Needed: the small gear on the motor of a toy quadcopter's rotor drive.

- Motor shaft: 1.0 mm, knurled, standing 3.5 mm out of the motor's face. A boss 2.5 mm across and 0.5 mm high surrounds its root.
- Mating wheel: acetal, 46 teeth, module 0.4, 20° pressure angle, no profile shift. Its teeth lie 1.3 to 3.3 mm from the motor's face, on an axis 11.14 mm away.
- Speed: about 38,000 rpm at the motor for 7,450 rpm at the rotor; 55,000 rpm unloaded.
- Torque: 1.18 mN m peak.
- Two fixed posts stand 2.66 mm from the shaft's axis, and a floor lies 4.1 mm from the motor's face.
- It runs dry, in vented air, at 0 to 40 °C, and must stay on without glue or a screw.
- 800,000 a year, at toy prices.

38,000 over 7,450 is 5.1, and 46 teeth divided by that gives 9. So few teeth would be badly undercut at standard proportions. The centres are also 0.14 mm wider than the standard 11.0 mm. A profile shift of 0.3 uses up 0.12 mm of that and thickens the roots.

The tips come to 4.64 mm across, which clears the posts by 0.34 mm. At the pitch radius of 1.8 mm the peak torque is only 0.66 N on the teeth, so plastic is enough. PA6 runs dry against the acetal wheel better than acetal on acetal would, and moulding suits the price.

The width is 2.6 mm. Pressed on flush with the shaft's end, it overlaps the wheel on both sides and stays 0.4 mm off the motor's boss. The 0.96 mm bore grips the knurl with 0.94 mm of material under the tooth roots, and a lead-in at each end lets it go on either way round.

The model, in CadQuery:

```python
"""Pinion. Its axis is z; z = 0 is the end flush with the shaft's tip, 3.5 mm from the motor's face, and +z points to the motor."""

import math
import cadquery as cq

MODULE = 0.4
PINION_TEETH = 9
PINION_SHIFT = 0.3
BACKLASH = 0.04
PINION_W = 2.6
PINION_BORE = 0.96


def tan(angle):
    return math.tan(math.radians(angle))


def polar(radius, angle):
    return radius * math.cos(math.radians(angle)), radius * math.sin(math.radians(angle))


def gear_face(teeth, shift=0):
    """An involute wheel, 20 degrees, with a tooth on +x."""
    pitch = MODULE * teeth / 2
    base, tip, root = pitch * math.cos(math.radians(20)), pitch + MODULE * (1 + shift), pitch - MODULE * (1.25 - shift)

    def involute(r):
        a = math.acos(min(base / r, 1))
        return math.degrees(math.tan(a) - a)

    def half(r):
        thickness = MODULE * (math.pi / 2 + 2 * shift * tan(20)) - BACKLASH
        return math.degrees(thickness / (2 * pitch)) + involute(pitch) - involute(r)

    middle = (base + tip) / 2
    step = 360 / teeth
    outline = cq.Workplane("XY").moveTo(*polar(base, -half(base)))
    for k in range(teeth):
        angle = k * step
        outline = (
            outline
            .threePointArc(polar(middle, angle - half(middle)), polar(tip, angle - half(tip)))
            .lineTo(*polar(tip, angle + half(tip)))
            .threePointArc(polar(middle, angle + half(middle)), polar(base, angle + half(base)))
            .lineTo(*polar(root, angle + half(base)))
            .lineTo(*polar(root, angle + step - half(base)))
            .lineTo(*polar(base, angle + step - half(base)))
        )
    return outline.close()


# The bore, with a lead 0.3 deep at 25 degrees from the axis at each end
bore_r = PINION_BORE / 2
lead_r = bore_r + 0.3 * tan(25)
bore = (
    cq.Workplane("XZ")
    .polyline([
        (0, 0),
        (lead_r, 0),
        (bore_r, 0.3),
        (bore_r, PINION_W - 0.3),
        (lead_r, PINION_W),
        (0, PINION_W),
    ])
    .close()
    .revolve(360, (0, 0, 0), (0, 1, 0))
)

pinion = gear_face(PINION_TEETH, PINION_SHIFT).extrude(PINION_W).cut(bore)

result = pinion
```
